- Keeps the outer wheel bearing in the end of an axle; four per vehicle, 800 a year. When the wheel is off, its edge shows from the side; an 18 mm disc still covers its face, except at the disc's vents.
- The bearing, 3 x 6 x 2 mm, lies flush with a flat end face 11.2 mm across. Its fixed outer race starts at 5.1 mm diameter; everything inside that turns or is a thin shield.
- A rotating 4 mm spigot passes through the middle.
- Four M1.4 threads lie on a 4.35 mm radius, 90° apart. The screws have 2 mm heads, 0.7 mm high.
- A disc turns 2.0 mm in front of the end face.
- A fixed caliper stands outside a radius of 6.4 mm.
- Load: with the vehicle on its side, 4.2 N pushes the bearing outward. Grit and damp.

The ring is a flat washer with four holes, so it is cut by laser from 0.8 mm brass sheet. The small screw holes are drilled in a jig. Brass needs no coating against damp.

Thickness is limited by the turning disc: 0.8 mm of ring and 0.7 mm of screw head leave 0.5 mm of the 2.0 mm. The 5.2 mm bore overlaps the bearing by 0.4 mm all round, so it touches only the fixed race. It clears the spigot by 0.6 mm.

The outside matches the 11.2 mm end face and stays 0.8 mm inside the caliper. Eight shallow scallops, 0.4 mm deep, decorate the edge. They are placed between the 1.5 mm screw holes, which keep 0.5 mm of metal outside them. At 4.2 N over four screws the load sets none of these sizes.

The model, in OpenSCAD:

```openscad
// Bearing ring.

$fn = 96;

clear_d = 1.5;  // clearance hole for M1.4
ring_d = 11.2;
ring_t = 0.8;
ring_bore = 5.2;
ring_screw_r = 4.35;
scallop_r = 1.6;
scallop_depth = 0.4;
scallops = 8;

// The outline of the bearing ring, with the scallops in its edge.
module scalloped() {
    difference() {
        circle(d = ring_d);
        for (k = [0 : scallops - 1])
            rotate((k + 0.5) * 360 / scallops)
                translate([ring_d / 2 + scallop_r - scallop_depth, 0])
                    circle(r = scallop_r);
    }
}

module ring() {
    linear_extrude(height = ring_t)
        difference() {
            scalloped();
            circle(d = ring_bore);
            for (k = [0 : 3])
                rotate(45 + 90 * k)
                    translate([ring_screw_r, 0])
                        circle(d = clear_d);
        }
}

ring();
```
